One small gear opens and closes a tube gripper by driving two opposed racks. The racks have module 0.8 and a 20° pressure angle; their pitch lines lie 7.2 either side of the axis and they are 13.5 high. Below them is a floor, 14 under the mounting face. The motor shaft is 8 mm with a flat 3 from its axis, and reaches 10 below that same face. The gear is fitted to the shaft first and must then pass down through a 17 mm hole. Torque is limited to 1.0 N m, and it reverses every few seconds, two shifts a day. One rack may have to take all of it. We need 500 yearly.

The racks fix the pitch diameter at 14.4, which is 18 teeth of module 0.8. The outside is then 16 and passes the 17 hole.

With all the torque on one rack a tooth sees 1.0 / 0.0072 = 139 N. Over a face 13 wide that bends it with about 43 MPa, which 42CrMo4 carries easily through constant reversing. The width nearly fills the racks and leaves 1 above the floor. Teeth are hobbed, and cut 0.06 thin so that they don't bind between two racks.

The bore is 8.03 with a broached flat at 3.02. The flat takes the torque over the 10 mm of shaft inside, and adhesive holds the gear along it. There is no set screw: it would have to press on the flat, where 3.2 of metal remains below the tooth roots, and its hole would cut into teeth that mesh.

The part in CadQuery (millimetres):

```python
"""Pinion. Its lower end lies on z = 0, 13 below the mounting face."""

import math
import cadquery as cq

SLIP, FLAT_PLAY = 0.03, 0.02  # play of the bonded shaft; over its flat
MODULE, PINION_TEETH, PINION_W, BACKLASH = 0.8, 18, 13, 0.06
PINION_R = MODULE * PINION_TEETH / 2
GRIP_SHAFT = 8  # shaft diameter
GRIP_FLAT = 7  # shaft thickness at the flat
SHAFT_FLAT = GRIP_FLAT - GRIP_SHAFT / 2


def polar(r, angle):
    return r * math.cos(math.radians(angle)), r * math.sin(math.radians(angle))


def circle_of(count, first=0):
    return [first + 360 * k / count for k in range(count)]


def flat_bore(d, flat, low, high):
    """A bore with one flat."""
    beyond_flat = cq.Workplane("XY", origin=(flat + FLAT_PLAY, 0, low)).box(
        d, d, high - low, centered=(False, True, False)
    )
    return cq.Workplane("XY", origin=(0, 0, low)).circle(d / 2).extrude(high - low).cut(beyond_flat)


RACK_PITCH, PRESSURE = math.pi * MODULE, math.radians(20)


def make_pinion():
    base = PINION_R * math.cos(PRESSURE)
    involute = lambda a: math.tan(a) - a
    half = lambda r: math.degrees(
        (RACK_PITCH / 2 - BACKLASH) / (2 * PINION_R)
        + involute(PRESSURE)
        - involute(math.acos(min(base / r, 1)))
    )
    radii = [PINION_R - 1.25 * MODULE, base, PINION_R, PINION_R + MODULE]
    profile = cq.Workplane("XY")
    for k, a in enumerate(circle_of(PINION_TEETH)):
        rising, falling = ([polar(r, a + way * half(r)) for r in radii] for way in (-1, 1))
        profile = profile.lineTo(*rising[0]) if k else profile.moveTo(*rising[0])
        profile = (
            profile.lineTo(*rising[1])
            .threePointArc(rising[2], rising[3])
            .lineTo(*falling[3])
            .threePointArc(falling[2], falling[1])
            .lineTo(*falling[0])
        )
    return (
        profile.close()
        .extrude(PINION_W)
        .cut(flat_bore(GRIP_SHAFT + SLIP, SHAFT_FLAT, 0, PINION_W))
    )


result = make_pinion()
```
